Two hinges in a jack's pump linkage are to share one pin design, so 60,000 jacks need 120,000 a year. All holes are 7.3 mm. Widths are centred on each hinge's mid-plane. In the first hinge, two 2.5 mm cheeks, 17 mm over their outsides, hold a 10.96 mm plunger that pushes with 8.3 kN. In the second, two 4 mm links, 20.2 mm over their outsides, pull with 8 kN on a lug 9.1 mm wide. The parts rock through up to 43 degrees at every stroke, in rain and dirt. A mechanic must be able to take the pin out with hand tools. On one side the reservoir and its foot leave about 20 mm from the mid-plane.

The second hinge sets the strength. Each link pulls with 4 kN at 8.1 mm from the middle, and the lug spreads the reaction over 9.1 mm. That bends a 7 mm pin with about 700 MPa. So it is 42CrMo4, tempered to class 12.9. Zinc flake protects it without the hydrogen that electroplating could bring into steel this hard.

At 120,000 a year the pin is cold-headed: a 10.5 mm head, 2 mm thick, on a 26 mm shank. A cross hole 22.5 mm from the head takes a 2 mm split pin, which pliers remove.

That grip leaves 1.3 mm of float over the links and 4.5 mm over the narrower cheeks. I accept the larger float for the sake of one part. Even pushed fully toward the reservoir, the end stays within 18 mm of the mid-plane.

The model, in CadQuery:

```python
"""Pivot pin."""

import cadquery as cq

BREAK = 0.5  # chamfer of turned and headed edges
PIN_D = 7
PIN_L = 26
PIN_HEAD_D = 10.5
PIN_HEAD_T = 2
PIN_GRIP = 22.5
COTTER_D = 2  # ISO 1234

head = cq.Workplane("XY").circle(PIN_HEAD_D / 2).extrude(PIN_HEAD_T)
shank = cq.Workplane("XY").circle(PIN_D / 2).extrude(-PIN_L)
cotter_hole = (
    cq.Workplane("YZ", origin=(0, 0, -PIN_GRIP))
    .circle(COTTER_D / 2)
    .extrude(PIN_D, both=True)
)

pin = head.union(shank).faces("<Z or >Z").edges().chamfer(BREAK).cut(cotter_hole)

result = pin
```
